Job: the deck of a quadcopter's body, on which the battery rides. Datum: centre of the body at the plate's underside, +y to the tail.

- It rests on eight posts with M3 threads at (±13.5, ±30), (±13, -66.5) and (±11.5, 82.5). The screws' heads are 5.7 mm across.
- The battery and its load press down with 65 N at full throttle, spread from y -59 to y 75 by a 2 mm rubber pad glued on top. The pad has the plate's openings and is notched round the centre screws, whose heads stand 1.65 mm high.
- A camera pivots at y -57.5, 12.4 mm below the datum. Its 14 mm lens points forward and tilts up to 40°; it mustn't touch the plate.
- A soft bracket rises past the plate from y 88.5 on.
- The battery's plug, 16 x 8 mm, passes down through the plate behind the centre posts.
- Boards below run live with bare joints during fitting.
- Low mass matters, as the craft lifts it. Quantity: 2,000 a year.

Eight posts support this deck, so its longest span is only 60 mm and thin sheet will do. I use 2 mm carbon-epoxy laminate, routed. It conducts, so as drawn the deck can short the live boards below: its underside and all its edges, those of the openings too, must be covered with polyimide tape before it goes on, with the screw holes cut free.

The plate is 35 mm wide and runs from y -71.5 to 88, half a millimetre short of the bracket. Four six-sided openings save mass. The rearmost, 19.5 x 28 mm, passes the battery plug. Beside them two rails of 7.75 mm remain: 65 N over 134 mm gives at most 218 N mm in the middle span and 218 / (15.5 x 2² / 6) = 21 MPa.

At the nose a round notch between the two screw ears reaches back to y -60.5. With the camera at 40° the lens's upper edge crosses the underside at y -61.4, so it clears by 0.9 mm along the plate and, square to the lens, by 0.9 x sin 40° = 0.6 mm. The tail has a similar notch.

The screw holes are 3.2 mm with a 0.3 mm lead-in on top.

CAD program (CadQuery, mm):

```python
"""Top plate."""

from math import acos, atan2, cos, sin
import cadquery as cq

PLATE_T = 2
M3_HOLE = 3.2
LEAD_IN = 0.3  # chamfer of a screw hole; none where a standoff or nut seats
CENTRE_POST = (13.5, 30)
FRONT_POST = (13, -66.5)
REAR_POST = (11.5, 82.5)
NOSE_HALF, NOSE_Y, NOSE_EAR_R = 17.5, -71.5, 4.5
DECK_TAIL_Y, DECK_EAR_R = 88, 5.5
DECK_NOSE_NOTCH_Y, DECK_NOSE_NOTCH_R = -60.5, 7.5
DECK_TAIL_NOTCH_Y, DECK_TAIL_NOTCH_R = 76.5, 5
OPENING_W, OPENING_POINT, OPENING_R = 19.5, 5.5, 6  # six-sided, with a rounded point at each end
OPENINGS = [(-44, 22), (-14.5, 22), (15, 22), (51, 30)]  # y of the middle, length over the points


def both_sides(x, y):
    return [(x, y), (-x, y)]


def four_corners(x, y):
    return [(x, y), (-x, y), (-x, -y), (x, -y)]


CENTRE_POSTS = four_corners(*CENTRE_POST)
END_POSTS = both_sides(*FRONT_POST) + both_sides(*REAR_POST)


def end_plate(half, end_y, ear_r, notch_y, notch_r):
    """A plate from the middle of the frame to one end: two round ears with a round notch between them."""
    way = 1 if end_y > 0 else -1
    notch = cq.Vector(0, notch_y + way * notch_r)
    ear = cq.Vector(half - ear_r, end_y - way * ear_r)
    span = ear - notch
    lean = acos((ear_r + notch_r) / span.Length)  # a straight flank touches both ear and notch
    angle = atan2(span.y, span.x) - way * lean
    normal = cq.Vector(cos(angle), sin(angle))
    on_notch, on_ear = notch + normal * notch_r, ear - normal * ear_r
    return (
        cq.Workplane("XY")
        .moveTo(-half, 0)
        .lineTo(half, 0)
        .lineTo(half, ear.y)
        .threePointArc((ear.x, end_y), (on_ear.x, on_ear.y))
        .lineTo(on_notch.x, on_notch.y)
        .threePointArc((0, notch_y), (-on_notch.x, on_notch.y))
        .lineTo(-on_ear.x, on_ear.y)
        .threePointArc((-ear.x, end_y), (-half, ear.y))
        .close()
        .extrude(PLATE_T)
    )


def opening(y, length):
    """A six-sided opening of the deck and the pad."""
    w, end = OPENING_W / 2, length / 2
    half = [(w, OPENING_POINT - end), (w, end - OPENING_POINT), (0, end)]
    corners = [(side * a, y + side * b) for side in (1, -1) for a, b in half]
    return (
        cq.Workplane("XY")
        .polyline(corners)
        .close()
        .extrude(PLATE_T)
        .edges("|Z")
        .fillet(OPENING_R)
    )


plate = end_plate(NOSE_HALF, NOSE_Y, NOSE_EAR_R, DECK_NOSE_NOTCH_Y, DECK_NOSE_NOTCH_R).union(
    end_plate(NOSE_HALF, DECK_TAIL_Y, DECK_EAR_R, DECK_TAIL_NOTCH_Y, DECK_TAIL_NOTCH_R)
)
for y, length in OPENINGS:
    plate = plate.cut(opening(y, length))

# M3 clearance holes with a lead-in, down from the top face
result = (
    plate.faces(">Z")
    .workplane(origin=(0, 0, PLATE_T))
    .pushPoints(CENTRE_POSTS + END_POSTS)
    .cskHole(M3_HOLE, M3_HOLE + 2 * LEAD_IN, 90)
)
```
